A clamping arm on a pipe scanner has an elbow that locks at six angles to suit pipes of 159 to 324 mm. Its lower half is two of these plates, side by side. Datum: the elbow, with x toward the wheel axle.

- Spacers with 5.6 mm spigots, 1.8 mm long, sit at (0, 0) and (64, −15).
- The wheel axle, 4.99 mm across, passes at (177, 0).
- A sprung catch has one square tooth per plate, 1.8 mm wide, reaching in to 25.25 mm from the elbow. It must lock both ways at 188.4, 198.4, 208.4, 219.4, 230.4 and 238.9° from x. The teeth are 2 mm thick and 24.9 mm apart; the plates stand 24 mm apart.
- Beside the tooth, the catch's hub comes to 27.4 mm from the elbow; it is 11 mm across and centred 36.3° from the tooth, toward the smaller angles. The lifted tooth still reaches in to 28.6 mm. The arm must stop at both ends of the range.
- Torque on the elbow: up to 40 N m, shared by both plates.
- The pipe lies on the +y side and stays above y = +5.
- The user must see which setting is in use.
- Wet and gritty; 240 a year.

The tooth decides the material. Half of 40 N m at 26 mm radius is 770 N on one flank, and only about 0.95 × 1.55 mm of it bears, as the tooth stands 0.45 mm further out than the plate: some 520 MPa. Soft stainless would yield, so the plate is 2 mm 420, laser-cut, reamed and then hardened.

The end round the elbow is a sector of 26.7 mm radius, 0.7 mm inside the catch's hub. Six notches, 2 mm wide, go down to 25.2 mm. Their square flanks lock both ways, where sloped ones would push the tooth out. Corners of 0.5 mm relieve the roots. A raised lug at one end of the sector and a long tooth at the other stop the swing.

From there the arm bows away from the pipe, to y = −10 at its inner edge. Near x = 100 it is 13.5 mm deep and carries about 8.7 N m, or 143 MPa.

Spigot holes are reamed to 5.7 mm and the axle's to 5.1 mm. A tick is engraved at each notch, from 8.4 mm long for the largest pipe to 2.4 mm for the smallest.

The model, in CadQuery:

```python
"""Lower arm plate. Origin: the elbow; x runs to the axle."""

from math import acos, asin, atan2, cos, degrees, dist, hypot, radians, sin
import cadquery as cq

PIPE_D = 273
PIPE_R = PIPE_D / 2
AXLE_BORE = 5.1
TICK_W = 0.15
TICK_DEPTH = 0.3
PLATE_T = 2
SHOULDER = (-38, 44)
ELBOW = (-151, -182)
PILOT_HOLE = 5.7
LOWER_L, LOWER_TIE, LOWER_TIP, LOWER_HUB = 177, (64, -15), 8, 10
NOTCH_ANGLES = (-8.5, 0, 11, 22, 32, 42)  # for pipes up to 324, 300, 270, 245, 210 and 175 mm
ELBOW_RANGE = NOTCH_ANGLES[0], NOTCH_ANGLES[-1]
SECTOR_R = 26.7
SECTOR_ROOT = 25.2
SECTOR_NOTCH_W = 2
SECTOR_FILLET = 0.5
SECTOR_STOP_R, SECTOR_LUG_R = 30.5, 34
MARK_R, MARK_STEP = 24.5, 1.2  # a tick at each notch, the longer the larger its pipe; the catch's tooth is the pointer
PAWL = (-26.5, 19.5)  # the catch's pin, from the elbow, in the axes of the arm's upper half
TAB_BOSS = 5.5
BAND_WHEEL_D = 42


def polar(r, angle, origin=(0, 0)):
    return origin[0] + r * cos(radians(angle)), origin[1] + r * sin(radians(angle))


def moved(point, origin, angle=0):
    """A link's own point, when the link stands at origin and is turned by angle."""
    return polar(point[1], angle + 90, polar(point[0], angle, origin))


def heading(a, b):
    return degrees(atan2(b[1] - a[1], b[0] - a[0]))


def included(a, b, opposite):
    """The angle of a triangle between its sides a and b."""
    return degrees(acos((a * a + b * b - opposite * opposite) / (2 * a * b)))


ELBOW_AT = moved(ELBOW, SHOULDER)
LOWER_ANGLE = heading(ELBOW_AT, (0, -PIPE_R)) - included(dist(ELBOW_AT, (0, -PIPE_R)), LOWER_L, PIPE_R + BAND_WHEEL_D / 2)


def belt(wheels):
    """The face inside a taut line that runs anticlockwise round circles (x, y, r); r < 0 is a hollow, 0 a corner."""
    runs = []
    for a, b in zip(wheels, wheels[1:] + wheels[:1]):
        normal = heading(a, b) - degrees(acos((a[2] - b[2]) / dist(a[:2], b[:2])))
        runs.append((polar(a[2], normal, a), polar(b[2], normal, b)))
    face = cq.Workplane("XY").moveTo(*runs[-1][1])
    for wheel, (start, end), (_, before) in zip(wheels, runs, runs[-1:] + runs):
        if wheel[2]:
            sense = 1 if wheel[2] > 0 else -1
            sweep = sense * (heading(wheel, start) - heading(wheel, before)) % 360
            face = face.threePointArc(polar(abs(wheel[2]), heading(wheel, before) + sense * sweep / 2, wheel), start)
        face = face.lineTo(*end)
    return face.close()


def notch_headings():
    """Where the notches lie on the lower arm, from the largest pipe's to the smallest's."""
    return [180 - LOWER_ANGLE - angle for angle in NOTCH_ANGLES]


def elbow_marks():
    return [(polar(MARK_R, way), polar(MARK_R - MARK_STEP * (len(NOTCH_ANGLES) + 1 - k), way)) for k, way in enumerate(notch_headings())]


def lower_arm():
    """A lug ends the notched sector one way and a long tooth the other."""
    last = notch_headings()[0]
    lug = heading((0, 0), PAWL) - degrees(asin(TAB_BOSS / hypot(*PAWL))) - LOWER_ANGLE - ELBOW_RANGE[1]
    stop = [moved((r, SECTOR_NOTCH_W / 2), (0, 0), last) for r in (SECTOR_ROOT - 1, SECTOR_STOP_R)]
    corners = [polar(SECTOR_LUG_R, lug - 10), polar(SECTOR_LUG_R, lug), (0, 0), *stop, polar(SECTOR_STOP_R, last + 10)]
    sector = (
        cq.Workplane("XY")
        .lineTo(*polar(SECTOR_R, lug))
        .threePointArc(polar(SECTOR_R, (lug + last + 5) / 2), polar(SECTOR_R, last + 5))
        .close()
        .extrude(PLATE_T)
    )
    wheels = [(LOWER_L, 0, LOWER_TIP), (92, 150, -160), (14, LOWER_HUB + 14, -15), *[(*c, 0) for c in corners], (60, 270, 296)]
    arm = belt(wheels).extrude(PLATE_T).union(sector)
    notch = (
        cq.Workplane("XY")
        .box(SECTOR_STOP_R - SECTOR_ROOT, SECTOR_NOTCH_W, PLATE_T, centered=(False, True, False))
        .edges("|Z")
        .fillet(SECTOR_FILLET)
        .translate((SECTOR_ROOT, 0, 0))
    )
    for way in notch_headings():
        arm = arm.cut(notch.rotate((0, 0, 0), (0, 0, 1), way))
    return arm


plate = (
    lower_arm()
    .faces(">Z")
    .workplane(origin=(0, 0, 0))
    .pushPoints([(0, 0), LOWER_TIE])
    .hole(PILOT_HOLE)
    .pushPoints([(LOWER_L, 0)])
    .hole(AXLE_BORE)
)
for a, b in elbow_marks():
    tick = (
        cq.Workplane("XY")
        .box(dist(a, b), TICK_W, TICK_DEPTH, centered=(False, True, False))
        .rotate((0, 0, 0), (0, 0, 1), heading(a, b))
        .translate((*a, PLATE_T - TICK_DEPTH))
    )
    plate = plate.cut(tick)

result = plate
```
